A push bar across the front of a mower is carried by two of these pieces, one from each wheel arm. Taking the centre of the arm's bend as datum, the arm's curved outer face lies at a radius of 140 mm and the axis of the 22 mm round bar at 356 mm, on a line that rises 7° forward. The arm is 60 mm wide, with corners rounded to 6 mm, and the piece's middle lies 6 mm outboard of the arm's. People lift the front by the bar, and 800 N may fall on one side; pushing against an obstacle brings 1.65 kN along the piece. It lives outdoors, and 600 are needed a year.

Lifting bends the piece most at the arm: 800 N on a 216 mm lever is 173 N m. A 40 × 40 × 2 mm square tube has a modulus of about 3,500 mm³ and sees 50 MPa. Pushing adds only about 6 MPa.

The distance between the two neighbours is 356 − 140 − 11 = 205 mm, and the tube is sawn to that length with square ends. Against the arm's curve, a flat end 40 mm high leaves a gap of 20² / 280 = 1.4 mm at its upper and lower edges. A MIG weld fills that, so I save a shaped cut. The round bar is welded across the other end.

At 40 mm wide, the tube stays inside the arm's 60 mm width, with 4 mm left for the weld on the outer side. There it passes the flat of the face by 2 mm, and the arm's rounded corner has fallen away 0.3 mm, which the weld fills too. S235 is enough, and it is coated with the whole frame.

Without a drain, the piece would hold rain. The 22 mm bar leaves 7 mm of the tube's bore open above and below it, and the 7° slope leads the water back to the welded end, where it could stand 205 × sin 7° = 25 mm deep. So the tube has an 8 mm drain hole through its lower wall, 15 mm from the arm's end, and is welded on with the hole down. Behind the hole's edge, 11 × sin 7° = 1.3 mm of water stays. At the lowest cut, where the swung arms tip the piece to 28°, it is 11 × sin 28° = 5 mm. Even at three times 50 MPa, the hole's edge stays below the 235 MPa at which S235 yields.

CAD program (FreeCAD, mm):

```python
"""Bumper tube. z runs along it from its end at the arm, 140 from the centre of the arm's bend, to its end at the bar; x points down."""

import FreeCAD as App
import Part
from FreeCAD import Vector

BUMPER = (40, 40, 2)
BUMPER_L = 205
DRAIN_D, DRAIN_Z = 8, 15  # lets out the rain that runs back to the arm


def rounded(x0, y0, x1, y1, r, length):
    """A bar along z with its four long edges rounded."""
    bar = Part.makeBox(x1 - x0, y1 - y0, length, Vector(x0, y0, 0))
    return bar.makeFillet(r, [e for e in bar.Edges if e.BoundBox.ZLength > length / 2])


w, h, wall = BUMPER
length = BUMPER_L

outside = rounded(-w / 2, -h / 2, w / 2, h / 2, 2 * wall, length)
inside = rounded(wall - w / 2, wall - h / 2, w / 2 - wall, h / 2 - wall, wall, length)
tube = outside.cut(inside)

# through the lower wall only
drain = Part.makeCylinder(DRAIN_D / 2, wall + 2, Vector(w / 2 + 1, 0, DRAIN_Z), Vector(-1, 0, 0))

result = tube.cut(drain)
Part.show(result)
```
